- Rear end of a small linear actuator: holds the gears, passes screw thrust to two pivots. 5,000 a year; dust, splashes.
- Datum: housing's end face, z rearward; x, y from body centre.
- Housing: 56 x 35, wall 1.8, sealed by 1.5 foam; inside, two rails 2 thick at y ±7.5, from the side wall in to x 23.5, run to the end face.
- Screw axis (15, 0): bearing 17 x 9, rear face z 0.3; circlip groove 17.8 x 1.1; bush 10 x 8 ending z 10.5; travel stop z -11.3.
- Gear pins 2.5: (-2.2, 5.5), (2.6, -5.2); gears start z 7.2 and 11; screw's gear 20.6 across, z 17.
- Motor pinion: 6.8 across, (-12, 0), to z 10.5; screw head (-4, 0).
- Motor plate: M3 at (0, ±12), 3 mm pegs at (-6, ±10.5).
- Tie screws M3.5: (5.3, ±13.5), to z 6.7.
- Cover, z 27: foam-sealed; M3 at (23, ±12.5), M12 glands at (-19.5, ±8.5).
- Pivots: M6 along y, x 15, z 6, entering 8.
- Stall: 860 N either way.

The case needs many bosses at odd places and two separate rooms, so it is a zinc die casting with 2 mm walls. The gear room opens to the rear and the wire room to the front, so plain die halves form both.

Pivots and screw share one axis plane, and thrust doesn't tip the body. The bearing sits in a hub that stands 11.3 mm forward; its squared corners give the buffer a face. Push lands on a shoulder between 14 and 17 mm diameter: 860 / 73 = 12 MPa. Pull lands on the circlip.

One block joins bush seat, pivot bosses and side wall. The pivot holes are drilled 11 mm deep, which leaves 1.5 mm to the bush seat and keeps them blind against dust.

Bearing seat, bush seat and pin holes are cored or left solid, then machined together, because gear centres depend on them. Foam grooves 1 mm deep squeeze the 1.5 mm strip while the rims close metal to metal.

The model, in FreeCAD:

```python
"""Gear case."""

from math import acos, asin, atan2, cos, degrees, dist, radians, sin, tan
import FreeCAD as App
import Part
from FreeCAD import Vector

WIDTH, HEIGHT, CORNER = 56, 35, 2
TUBE_L = 72
SPIGOT = 2
LIP_H = 2
LIP_T = 1.5
RIM, GROOVE_H, TIE_RELIEF = 0.7, 1, (5, 4.6)  # each joint closes metal to metal on a rim, with its gasket behind it
LEAD_IN = 0.4  # chamfer of the pivot holes, the bearing seat and the bush seat
SCREW_AT = (15, 0)
MOTOR_AT = (-12, 0)
TIE_AT = [(5.3, 13.5), (5.3, -13.5)]
TIE_D = 3.5
TIE_HOLE = 3.7
TIE_THREAD = 8
CAP_X = -TUBE_L  # inner face of the front cap
CASE_L = 27
CASE_DRAFT = 0.5
CASE_WALL, CASE_FLOOR, GLAND_WALL, CORE_DRAFT = 2, 2.5, 4.5, 1
PARTITION = (-13.5, -11.8)  # faces toward the wire room and the gear room
PIVOT_X, PIVOT_D = 6, 6  # M6
PIVOT_THREAD, PIVOT_DRILL = 9.5, 11  # blind, with a flat floor; an ISO 7379 shoulder screw on a 3 mm washer DIN 6340 enters 8
BLOCK_D, BLOCK_H, PIVOT_BOSS = 16, 10.5, 11  # round the tail bush and the pivot holes
PIN_BOSS_D, PIN_BOSS_H = (6, 5), (7, 10.8)
PAD_AT, PAD_L, PAD_W, PAD_H = [(4.5, 12.5), (4.5, -12.5)], 16, 8, 6.5
NOTCH_W, NOTCH_END, NOTCH_H, HEAD_ROOM = 10.6, -7.6, 12, 6  # room for the pinion and a motor screw
COVER_SCREW_AT = [(23, 12.5), (23, -12.5)]
PLATE_SCREW_AT = [(0, 12), (0, -12)]
BOSS_D = 6
M3_THREAD = 8
M3_CORE = 2.5
M3_DRILL = 9.5
PEG_AT, PEG_D, PEG_H = [(-6, 10.5), (-6, -10.5)], 3, 1.3  # locate the carrier plate
GLAND_AT = [(-19.5, 8.5), (-19.5, -8.5)]
GLAND_D = 12
GLAND_TAPPED = 7.5
REBATE_END, COLLAR_D = -12.8, 4.6  # the cover gasket rings the gear room; the cover bears on a collar at each screw
POCKET_H = 2.3
SHIFT = 0.3
PINIONS = [(0.5, 11, SHIFT), (0.5, 12, SHIFT), (0.6, 12, SHIFT)]
WHEELS = [(0.5, 34, -SHIFT), (0.5, 35, -SHIFT), (0.6, 33, -SHIFT)]
FIRST_RISE = 5.5  # of the first pin above the motor's axis
PIN_D = 2.5
PIN_GRIP = 0.02
TAIL_BUSH_D = 10
MOTOR_PITCH = 16
STROKE = 25  # from one switch point to the other
COAST, SPARE = 0.7, 0.8  # on until the motor has stopped, and from there to the buffer
TRAVEL = STROKE + 2 * COAST
BUFFER_D = 20.4
BUFFER_W = 15
BUFFER_T = 2
NUT_W = 20
NUT_L = 31
NUT_X = CAP_X - POCKET_H + BUFFER_T + SPARE + TRAVEL  # front face, with the rod in
HUB_D, HUB_X = 20.8, NUT_X + NUT_L + BUFFER_T + SPARE  # its face stops the rear buffer
BEARING_D = 17
BEARING_W = 9
SEAT_PLAY = 0.02
OUTER_RING = 14
SEAT_RECESS = 0.7
CLIP_GROOVE, CLIP_GROOVE_W, CLIP_EDGE = 17.8, 1.1, 1.5
BEARING_X = HUB_X + CLIP_EDGE + CLIP_GROOVE_W
SEAT_X = BEARING_X + BEARING_W
ORIGIN, X_AXIS, Z_AXIS = Vector(0, 0, 0), Vector(1, 0, 0), Vector(0, 0, 1)


def polar(radius, angle, centre=(0, 0)):
    return centre[0] + radius * cos(angle), centre[1] + radius * sin(angle)


def bearing(a, b):
    return atan2(b[1] - a[1], b[0] - a[0])


def shaft_places():
    """Motor, first pin, second pin and screw, each at its centre distance from the last."""
    a, b, c = [p[0] * (p[1] + w[1]) / 2 for p, w in zip(PINIONS, WHEELS)]
    first = (MOTOR_AT[0] + (a**2 - FIRST_RISE**2) ** 0.5, FIRST_RISE)
    span = dist(first, SCREW_AT)
    swing = acos((b**2 + span**2 - c**2) / (2 * b * span))
    return [MOTOR_AT, first, polar(b, bearing(first, SCREW_AT) - swing, first), SCREW_AT]


SHAFTS = shaft_places()
PIN_AT = SHAFTS[1:3]


def block_at(width, height, length, centre=(0, 0), z=0):
    """A plain box, centred across and standing on the level z."""
    return Part.makeBox(
        width, height, length, Vector(centre[0] - width / 2, centre[1] - height / 2, z)
    )


def rounded(width, height, corner, length, centre=(0, 0), z=0):
    """A box with rounded upright edges."""
    box = block_at(width, height, length, centre, z)
    upright = [e for e in box.Edges if abs(e.tangentAt(e.FirstParameter).z) > 0.5]
    return box.makeFillet(corner, upright)


def sector(r1, r2, height, start, angle):
    """A slice of a cone about the z axis, from the start angle on."""
    return Part.makeCone(r1, r2, height, ORIGIN, Z_AXIS, angle).rotated(ORIGIN, Z_AXIS, start)


def slab(start, end, width, height, draft):
    """Runs along x between two upright ends; its long sides have draft."""
    foot = width / 2
    top = foot - height * tan(radians(draft))
    profile = Part.makePolygon([
        Vector(start, -foot, 0),
        Vector(start, foot, 0),
        Vector(start, top, height),
        Vector(start, -top, height),
        Vector(start, -foot, 0),
    ])
    return Part.Face(profile).extrude(Vector(end - start, 0, 0))


def drafted(width, height, corner, length, draft, centre=(0, 0)):
    """A rounded rectangle raised from z = 0 with draft, its corners conical."""
    x, y = width / 2 - corner, height / 2 - corner
    top = corner - length * tan(radians(draft))
    parts = [slab(-y, y, width, length, draft).rotated(ORIGIN, Z_AXIS, 90)]
    for start, (i, j) in zip((0, 90, 180, 270), ((1, 1), (-1, 1), (-1, -1), (1, -1))):
        parts.append(sector(corner, top, length, start, 90).translated(Vector(i * x, j * y, 0)))
    body = slab(-x, x, height, length, draft).multiFuse(parts).removeSplitter()
    return body.translated(Vector(*centre, 0))


def section(inset, length, z=0):
    """The body's rounded rectangle."""
    return rounded(WIDTH - 2 * inset, HEIGHT - 2 * inset, max(CORNER - inset, 0.8), length, z=z)


def holes(places, d, depth, z=0):
    """Flat-bottomed holes from the level z, upward for a positive depth."""
    return [Part.makeCylinder(d / 2, abs(depth), Vector(x, y, min(z, z + depth))) for x, y in places]


def lead_in(d, mouth, direction=(0, 0, 1)):
    """Chamfers a hole of the diameter d at its mouth; the direction points into the hole."""
    return Part.makeCone(d / 2 + LEAD_IN, d / 2, LEAD_IN, Vector(*mouth), Vector(*direction))


def gasket_groove():
    """Between rim and lip; it takes in the mouths of the tie screws' holes"""
    groove = section(RIM, GROOVE_H).cut(section(SPIGOT, GROOVE_H))
    return groove.multiFuse([block_at(*TIE_RELIEF, GROOVE_H, place) for place in TIE_AT])


def lips():
    """Centre the housing; broken for the housing's rails and the tie screws"""
    gaps = [block_at(NUT_W, NUT_W + 2, LIP_H, (WIDTH / 2, 0), -LIP_H)]
    gaps += [block_at(2 * TIE_HOLE, 2 * TIE_HOLE, LIP_H, place, -LIP_H) for place in TIE_AT]
    ring = section(SPIGOT, LIP_H, -LIP_H).cut(section(SPIGOT + LIP_T, LIP_H, -LIP_H))
    return ring.cut(gaps).Solids


def case_room(left, right, depth):
    """The inside of the gear case between two lines across it."""
    return drafted(
        right - left, HEIGHT - 2 * CASE_WALL, 1.2, depth, CORE_DRAFT, ((left + right) / 2, 0)
    )


def gear_room():
    """Open to the rear, with bosses for the cover screws"""
    depth = CASE_L - CASE_FLOOR
    corners = [(y + BOSS_D / 2, z + BOSS_D / 2 * z / abs(z)) for y, z in COVER_SCREW_AT]
    bosses = [
        drafted(2 * BOSS_D, 2 * BOSS_D, BOSS_D / 2 - 0.1, depth, -CORE_DRAFT, corner)
        for corner in corners
    ]
    room = case_room(PARTITION[1], WIDTH / 2 - CASE_WALL, depth).cut(bosses)
    return room.rotated(ORIGIN, X_AXIS, 180).translated(Vector(0, 0, CASE_L))


def cover_rebate():
    """Takes the cover gasket"""
    z = CASE_L - GROOVE_H
    rear = Part.makeBox(WIDTH, HEIGHT, CASE_L, Vector(REBATE_END, -HEIGHT / 2, 0))
    return (
        section(RIM + CASE_L * tan(radians(CASE_DRAFT)), GROOVE_H, z)
        .common(rear)
        .cut(holes(COVER_SCREW_AT, COLLAR_D, GROOVE_H, z))
    )


def block():
    """Block for the tail bush and the pivots, tied to three walls and to the second pin's boss"""
    pin = PIN_AT[1]
    radius = BLOCK_D / 2
    foot = CASE_FLOOR / 2  # rooted in the floor
    rise = BLOCK_H - foot
    low, high = [z * tan(radians(CORE_DRAFT)) for z in (foot, BLOCK_H)]  # draft at foot and top
    # direction, width and reach of each arm, anticlockwise
    arms = [
        (0, PIVOT_BOSS / 2, WIDTH / 2 - CASE_WALL / 2 - SCREW_AT[0]),
        (90, PIVOT_BOSS, (HEIGHT - CASE_WALL) / 2),
        (degrees(bearing(SCREW_AT, pin)), PIN_BOSS_D[1] - 1, dist(pin, SCREW_AT)),
        (270, PIVOT_BOSS, (HEIGHT - CASE_WALL) / 2),
    ]
    parts = []
    for (angle, width, reach), (next_angle, next_width, _) in zip(arms, arms[1:] + arms[:1]):
        root = (radius**2 - (width / 2) ** 2) ** 0.5
        corners = [Vector(root, -width / 2, 0), Vector(root, width / 2, 0)]
        web = Part.Face(Part.makePolygon([ORIGIN, *corners, ORIGIN])).extrude(Vector(0, 0, rise))
        # the draft rounds the inner corners between arm and barrel
        web = web.cut([Part.makeCone(low, high, rise, corner) for corner in corners])
        arm = slab(root, reach, width - 2 * low, rise, CORE_DRAFT)
        parts += [part.rotated(ORIGIN, Z_AXIS, angle) for part in (web, arm)]
        # barrel between this arm and the next
        start = angle + degrees(asin(width / BLOCK_D))
        end = next_angle - degrees(asin(next_width / BLOCK_D))
        parts.append(sector(radius - low, radius - high, rise, start, (end - start) % 360))
    body = parts[0].multiFuse(parts[1:]).removeSplitter()
    return body.translated(Vector(*SCREW_AT, foot))


def hub():
    """Bearing hub, with corners that bear the rear buffer"""
    length = -HUB_X
    barrel = Part.makeCone(HUB_D / 2, HUB_D / 2 - length * tan(radians(CASE_DRAFT)), length)
    body = drafted(BUFFER_W + 1, BUFFER_D, 1.2, length, CASE_DRAFT).fuse(barrel)
    return body.rotated(ORIGIN, X_AXIS, 180).translated(Vector(*SCREW_AT, 0))


def pivots():
    """The mouths of the two pivot holes, each with its direction into the case."""
    return [((SCREW_AT[0], side * HEIGHT / 2, PIVOT_X), (0, -side, 0)) for side in (1, -1)]


def gear_case_casting():
    inner = WIDTH / 2 - CASE_WALL
    case = (
        drafted(WIDTH, HEIGHT, CORNER, CASE_L, CASE_DRAFT)
        .cut(gear_room())
        .cut(cover_rebate())
        .fuse(block())
    )
    for place, d, height in zip(PIN_AT, PIN_BOSS_D, PIN_BOSS_H):
        case = case.fuse(Part.makeCone(d / 2 + 0.25, d / 2, height, Vector(*place, 0)))
    # pads for the tie screws and the inner plate screws
    for place in PAD_AT:
        case = case.fuse(drafted(PAD_L, PAD_W, 2, PAD_H, CORE_DRAFT, place))
    case = case.removeSplitter()
    # wire room, open to the front
    case = case.cut(case_room(-inner, PARTITION[0], CASE_L - GLAND_WALL))
    case = case.cut(
        drafted(NOTCH_W, NOTCH_W, 1.2, NOTCH_H, CORE_DRAFT, (NOTCH_END - NOTCH_W / 2, 0))
    )
    # room for the head of the motor screw, open to the notch
    head_h = CASE_FLOOR + 0.01
    head_room = Part.makeBox(
        MOTOR_PITCH / 2, HEAD_ROOM, head_h, Vector(MOTOR_AT[0], -HEAD_ROOM / 2, 0)
    )
    head_end = Part.makeCylinder(
        HEAD_ROOM / 2, head_h, Vector(MOTOR_AT[0] + MOTOR_PITCH / 2, 0, 0)
    )
    case = case.cut(head_room.fuse(head_end))
    case = case.cut(gasket_groove())
    # round the wire room the groove is a rebate
    left, right = -inner - 0.5, PARTITION[0]
    case = case.cut(
        rounded(right - left, HEIGHT - 2 * CASE_WALL, 1.2, GROOVE_H, ((left + right) / 2, 0))
    )
    case = case.multiFuse([lip for lip in lips() if lip.CenterOfMass.x > SCREW_AT[0]])
    case = case.fuse(hub())
    return case.multiFuse(holes(PEG_AT, PEG_D, -PEG_H)).removeSplitter()


case = gear_case_casting()
for mouth, inward in pivots():
    start, direction = Vector(*mouth), Vector(*inward)
    case = (
        case.cut(Part.makeCylinder(PIVOT_D / 2, PIVOT_THREAD, start, direction))
        .cut(Part.makeCylinder((PIVOT_D - 1) / 2, PIVOT_DRILL, start, direction))
        .cut(lead_in(PIVOT_D, mouth, inward))
    )
case = (
    case.cut(holes([SCREW_AT], BEARING_D + SEAT_PLAY, SEAT_X - HUB_X, HUB_X))
    .cut(holes([SCREW_AT], OUTER_RING, SEAT_RECESS, SEAT_X))
    .cut(holes([SCREW_AT], CLIP_GROOVE, -CLIP_GROOVE_W, BEARING_X))
    .cut(lead_in(BEARING_D + SEAT_PLAY, (*SCREW_AT, HUB_X)))
    .cut(holes([SCREW_AT], TAIL_BUSH_D, BLOCK_H))
    .cut(lead_in(TAIL_BUSH_D, (*SCREW_AT, BLOCK_H), (0, 0, -1)))
    .cut(holes(PIN_AT, PIN_D - PIN_GRIP, max(PIN_BOSS_H)))
    .cut(holes(TIE_AT, TIE_D, TIE_THREAD))
    .cut(holes(PLATE_SCREW_AT, 3, M3_THREAD))
    .cut(holes(COVER_SCREW_AT, 3, -M3_THREAD, CASE_L))
    .cut(holes(COVER_SCREW_AT, M3_CORE, -M3_DRILL, CASE_L))
    .cut(holes(GLAND_AT, GLAND_D, -GLAND_TAPPED, CASE_L))
)

result = case.removeSplitter()
Part.show(result)
```
